Two cheeks of a brake lever's link are to be clamped on a bush, and this bolt does it. From the head's seat downwards it passes a 1.7 mm cheek, a bush 5.15 mm long and a second 1.7 mm cheek, then a 1 mm washer and an M5 lock nut up to 6.2 mm high. All holes before the washer are 5.1 mm. The seat is a round recess, 9.8 mm across and 1.2 mm deep, open above.

Tightening is at 3 Nm, about 3 kN of pull. A panic stop adds 850 N across the bolt at the bush. The rider must be able to service it with a common six-lobe driver, and it must not rust. 2,000 a year.

The stack adds up to 15.8 mm at most, so a 17 mm shank shows at least 1 mm beyond the nut and the locking part is fully engaged. The first 7.5 mm is plain, 5 mm across. That carries the smooth shank through the first cheek and the whole bush, where the side load acts, and the thread still starts well before the nut.

The clamp stresses the thread to 3,000 / 14.2 ≈ 210 MPa. While the nut is being turned, about half of the 3 Nm also twists the thread: 16 × 1,500 / (π × 4.25³) ≈ 100 MPa. Together that is √(210² + 3 × 100²) ≈ 270 MPa. Annealed stainless 303 yields at about 240 MPa or less and would stretch, so the bar must be cold-drawn, with a yield of at least 400 MPa. The nut must not be tightened beyond 3 Nm.

The head is 9.4 mm across, which drops into the recess with 0.2 mm all round, and 3.4 mm high with a rounded edge. That height takes a size 25 socket, 1.8 mm deep, with chip room beneath for broaching. Two thousand a year is too few for heading dies, so the bolt is turned from bar.

The model, in CadQuery:

```python
"""Pivot bolt, drawn head down: the head's seat is at z = 0 and the shank runs toward +z."""

from math import cos, radians, sin, tan
import cadquery as cq

T25 = (4.5, 3.25, 1.8, 5.8)
PIVOT_HEAD = (9.4, 3.4, 0.8)
CHIP_ROOM = 0.3
PIVOT_SHANK = (5, 7.5, 5, 0.8, 17)  # across, plain length, thread, pitch, whole length


def polar(radius, angle):
    return radius * cos(radians(angle)), radius * sin(radians(angle))


def drill_point(diameter, angle=140):
    return diameter / 2 / tan(radians(angle / 2))


def drilled(diameter, depth):
    """The room that a drill leaves below z = 0, with its point."""
    return (
        cq.Workplane("XZ")
        .polyline([(0, 0), (diameter / 2, 0), (diameter / 2, -depth), (0, -depth - drill_point(diameter))])
        .close()
        .revolve(360, (0, 0), (0, 1))
    )


def six_lobe(across, core, depth):
    flank = (0.6 * across + 0.4 * core) / 2
    sketch = cq.Workplane("XY").moveTo(*polar(flank, -11))
    for angle in range(0, 360, 60):
        sketch = sketch.threePointArc(polar(across / 2, angle), polar(flank, angle + 11))
        sketch = sketch.threePointArc(polar(core / 2 + 0.03, angle + 30), polar(flank, angle + 49))
    return sketch.close().extrude(depth)


diameter, height, edge = PIVOT_HEAD
across, core, depth, mouth = T25
_, _, thread, pitch, end = PIVOT_SHANK
major, lead = thread / 2, 0.7 * pitch

screw = (
    cq.Workplane("XZ")
    .moveTo(0, -height)
    .lineTo(diameter / 2 - edge, -height)
    .tangentArcPoint((diameter / 2, edge - height), relative=False)
    .lineTo(diameter / 2, 0)
    .lineTo(major, 0)
    .lineTo(major, end - lead)
    .lineTo(major - lead, end)
    .lineTo(0, end)
    .close()
    .revolve(360, (0, 0), (0, 1))
)

drill_room = drilled(core, depth + CHIP_ROOM).rotate((0, 0, 0), (1, 0, 0), 180)
countersink = (
    cq.Workplane("XZ")
    .polyline([(0, 0), (mouth / 2, 0), (0, drill_point(mouth))])
    .close()
    .revolve(360, (0, 0), (0, 1))
)

result = (
    screw
    .cut(six_lobe(across, core, depth).translate((0, 0, -height)))
    .cut(drill_room.translate((0, 0, -height)))
    .cut(countersink.translate((0, 0, -height)))
)
```
